Cassettes are carried to a printer in a clear polycarbonate tube. Its floor must hold them, yet let the machine work from below.

Datum: middle of the stack, on the floor's top face; x is the feed direction.

- Tube: 45.5 x 32.5 outside, wall 1.5; it stands on the floor with its two long sides, x -16 to 16.
- 112 cassettes, 41 x 28.5, 2 N in all.
- A pusher's mast, y -7 to 1, travels in from the left as far as x 4.
- A sensor of diameter 5 looks up at x 8, y 8.
- The floor drops into a pocket of 46.1 x 33.1, 2 deep, and must finish level with its rim. The pocket has a keyway behind, 11.2 wide, reaching y 20.8. On the way down, tube and floor pass a guide and a socket, each with an opening of 45.8 x 32.8 and the same keyway.
- It must go in one way round only.
- 150 a year.

Polycarbonate sheet is the natural match for the tube: solvent cement joins the two without screws in the cassettes' way. Sheet of 2 mm fills the pocket's depth, and the piece is simply cut flat.

A slot 22 mm wide runs in from the left edge to x 13. The mast stops 9 mm short of its end, and the sensor looks through the same opening. What remains are two ledges, each carrying about 3 mm of the cassette's width, joined by a bridge at the right. The tube's sides stand directly on the ledges. The bond is 2 x 32 x 1.5 = 96 mm², so 2 N gives 0.02 MPa on average. The cassettes rest about 2.9 mm inside the middle of the tube's walls, and 1 N a side at that lever adds bending of 2.9 / (32 x 1.5² / 6) = 0.24 MPa. The peak of 0.26 MPa is still little for cemented polycarbonate.

A tab 10 mm wide stands out 4 mm behind the tube. With 0.6 mm a side in the keyway it drops in freely, and turned round it finds no keyway and stays out. The rest of the outline is the tube's own, with 0.15 mm a side in the guide and the socket, so the two are cemented flush.

The model, in build123d:

```python
"""Magazine floor. Carries the stack when the magazine is lifted out; the pusher's mast and the sensor work between its ledges."""

from build123d import *

MAGAZINE_L = 45.5
MAGAZINE_W = 32.5
MAGAZINE_R = 2.5
LEDGE_T, LEDGE_GAP, LEDGE_END = 2, 22, 13  # the magazine's floor
MAGAZINE_KEY, KEYWAY_PLAY, KEY_ROOT_R = (10, 4), 0.6, 1.5  # width, and how far it stands out behind the tube


def both(size, about=0.0):
    return about - size / 2, about + size / 2


CUT = Mode.SUBTRACT


def span(u, v, radius=0.0, mode=Mode.ADD):
    """A rectangle from u[0] to u[1] and from v[0] to v[1]."""
    with Locations((sum(u) / 2, sum(v) / 2)):
        if radius:
            RectangleRounded(abs(u[1] - u[0]), abs(v[1] - v[0]), radius, mode=mode)
        else:
            Rectangle(abs(u[1] - u[0]), abs(v[1] - v[0]), mode=mode)


def round_corners(sketch, corners, radius):
    for corner in corners:
        fillet(sketch.vertices().sort_by_distance(Vector(corner))[0], radius)


def keyed_outline(play=0.0):
    """Plan of the magazine's floor, or with play, of an opening that takes it. The key lets it in one way round only."""
    rear, key_play = (MAGAZINE_W + play) / 2, KEYWAY_PLAY if play else 0
    sides = both(MAGAZINE_KEY[0] + 2 * key_play)
    with BuildSketch() as plan:
        RectangleRounded(MAGAZINE_L + play, MAGAZINE_W + play, MAGAZINE_R)
        span(sides, (0, MAGAZINE_W / 2 + MAGAZINE_KEY[1] + key_play), MAGAZINE_R)
        round_corners(plan, [(x, rear) for x in sides], KEY_ROOT_R if play else KEY_ROOT_R / 2)
    return plan.sketch


outline = keyed_outline()
with BuildPart() as floor:
    with BuildSketch():
        add(outline)
        span((-MAGAZINE_L, LEDGE_END), both(LEDGE_GAP), 2, CUT)
    extrude(amount=-LEDGE_T)

result = floor.part
```
